Chips and cutting oil must stay out of the switch box on a milling machine, where a folded sheet lid is screwed over a welded steel rim. The rim is 150 mm square and 7 wide, with an M5 screw in each corner, 9 in from both edges, inside a lug of 7 mm radius; the lid's inside is flat over 149 mm square, and beyond that its bends begin. The lid comes off for service, and 300 boxes are built a year.

A welded rim is never quite flat, so the seal has to be soft: closed-cell foam of nitrile rubber (NBR), which doesn't soak up oil and hardly swells in it. It is 3 mm thick and squeezed to 2, so it can follow a rim that is uneven by some tenths. Foam alone wouldn't stop the lid at 2, and M5 screws pulled tight would crush it. A steel sleeve, 5.3 x 8 x 2, therefore stands round each screw, and the lid comes to rest on the four of them. The foam's screw holes are 8 mm wide to take the sleeves, where 5.5 would clear the screws alone; the lugs still leave 3 mm of foam round them. Each sleeve is glued to the lid, so that none drops into the box when the lid comes off.

The outline is 149 mm square, just inside the lid's bends, so the foam lies flat and isn't lifted at its edges. Its opening repeats the rim's, with the same lugs in the corners. The four 8 mm screw holes thus lie within the foam, which keeps oil in a hole from spreading between lid and rim. It doesn't stop oil that creeps on along the thread, for the rim is tapped right through into the box. Each screw therefore needs a sealing washer, rubber bonded to steel, under its head.

It is cut from sheet by a plotter's knife, which needs no die at this volume. A laser won't do: most nitrile foam contains PVC, which gives off hydrogen chloride when it burns. An adhesive back holds it to the lid, so it comes off with the lid and goes back in the same place.

CAD program (OpenSCAD, mm):

```openscad
// Switch gasket.

$fn = 96;

SHEET_RADIUS = 1.5;
SWITCH_BOX = [150, 150];
SWITCH_RIM = 7;
SWITCH_LID_INSET = 9;
SWITCH_LID_GAP = 1;
SWITCH_GASKET = [3, 2];

inset = SHEET_RADIUS - SWITCH_LID_GAP;
thick = SWITCH_GASKET[0];
hole = 8;  // for the steel sleeves, 5.3 x 8 x 2, that stop the lid
mouth_fillet = 3;
eps = 0.01;

module corners(size, inset = 0) {
    for (i = [-1, 1], j = [-1, 1])
        translate([i * (size[0] / 2 - inset), j * (size[1] / 2 - inset)])
            children();
}

module mouth() {
    offset(r = mouth_fillet)
        offset(delta = -mouth_fillet)
            difference() {
                square([for (size = SWITCH_BOX) size - 2 * SWITCH_RIM], center = true);
                corners(SWITCH_BOX, SWITCH_LID_INSET)
                    circle(r = SWITCH_RIM);
            }
}

module rim() {
    difference() {
        translate([0, 0, thick / 2])
            cube([SWITCH_BOX[0] - 2 * inset, SWITCH_BOX[1] - 2 * inset, thick], center = true);

        translate([0, 0, -eps])
            linear_extrude(height = thick + 2 * eps)
                mouth();

        corners(SWITCH_BOX, SWITCH_LID_INSET)
            translate([0, 0, -eps])
                cylinder(d = hole, h = thick + 2 * eps);
    }
}

rim();
```
